Four upright aluminium posts carry a level 3 mm plate halfway up a delivery robot, and this part joins the plate to one post. Its datum is the line where the post's 20 mm wide face meets the plate's underside. The post has a 6 mm slot down the middle of that face, with an M5 slot nut 21 mm below the plate. The plate has an M5 clearance hole 21 mm out from the post. With the upper load set down off centre, one corner carries up to 150 N downward. Indoors, dry. The robots are built at 300 a year, so 1,200 of these are needed.

Two faces at a right angle with one screw in each call for a plain angle. I laser cut and bend it from 3.04 mm mild steel and zinc plate it.

Both legs are 30 mm long, with a 5.5 mm hole 21 mm from the outer faces. That leaves 6 mm beyond each hole and keeps the screw heads off the bend. The width is 18 mm, so the angle stays inside the post's 20 mm face.

The upright leg is weakest at its hole, where 12.5 mm of width remains. Taken alone, without help from the plate's stiffness, 150 N at 19.5 mm gives 2.9 N m on 19.3 mm³: 152 MPa against a yield of 235. As the plate also keeps the angle from turning, the real stress is lower.

The model, in build123d:

```python
"""Plate angle."""

import math
from build123d import *

GAUGE_11 = 3.04
CLEAR = {3: 3.4, 4: 4.5, 5: 5.5, 6: 6.6}
ANGLE_LEG, ANGLE_W, ANGLE_HOLE = 30, 18, 21
DOWN = (Align.CENTER, Align.CENTER, Align.MAX)
SIDES = (1, -1)


def rounded(corners):
    """A face from corners (x, y) or (x, y, radius)."""
    points, turns = [Vector(tuple(c)[:2]) for c in corners], []
    for a, b, c, corner in zip(points[-1:] + points, points, points[1:] + points, corners):
        radius = corner[2] if isinstance(corner, tuple) and len(corner) > 2 else 0
        u, v = (a - b).normalized(), (c - b).normalized()
        half = math.radians(u.get_angle(v)) / 2
        turns.append([b + u * (radius / math.tan(half)), b + (u + v).normalized() * (radius / math.sin(half) - radius), b + v * (radius / math.tan(half))] if radius else [b])
    edges = []
    for turn, following in zip(turns, turns[1:] + turns):
        edges += [Edge.make_three_point_arc(*turn)] if len(turn) > 1 else []
        edges += [Edge.make_line(turn[-1], following[0])] if (turn[-1] - following[0]).length > 1e-6 else []
    face = Face(Wire(edges))
    return face if face.normal_at().Z > 0 else rounded(corners[::-1])


def bore(d, depth, places):
    """Holes of the given depth in the part that is being built, each down the z of its place; here they go right through the sheet."""
    with Locations(*places):
        Cylinder(d / 2, depth, align=DOWN, mode=Mode.SUBTRACT)


def aimed(at, way):
    """A place whose z points the given way."""
    return Plane(at, z_dir=way).location


def strip(line, thick, radius=None):
    """The section of sheet bent along a centre line, with that inside radius."""
    points, sides = [Vector(p) for p in line], []
    ways = [(b - a).normalized() for a, b in zip(points, points[1:])]
    for s in SIDES:
        side = []
        for p, u, v in zip(points, ways[:1] + ways, ways + ways[-1:]):
            q = p + Vector(-u.Y - v.Y, u.X + v.X) * (s * thick / 2 / (1 + u.dot(v)))
            side.append((q.X, q.Y, 0 if u == v else (radius or thick) + thick * (s * u.cross(v).Z < 0)))
        sides += side[::s]
    return rounded(sides)


leg = ANGLE_LEG
hole = ANGLE_HOLE
d = CLEAR[5]

t = GAUGE_11
with BuildPart() as angle:
    extrude(Plane.XZ * strip([(t / 2, -leg), (t / 2, -t / 2), (leg, -t / 2)], t), ANGLE_W / 2, both=True)
    bore(d, t, [(hole, 0), aimed((t, 0, -hole), (1, 0, 0))])

result = angle.part
```
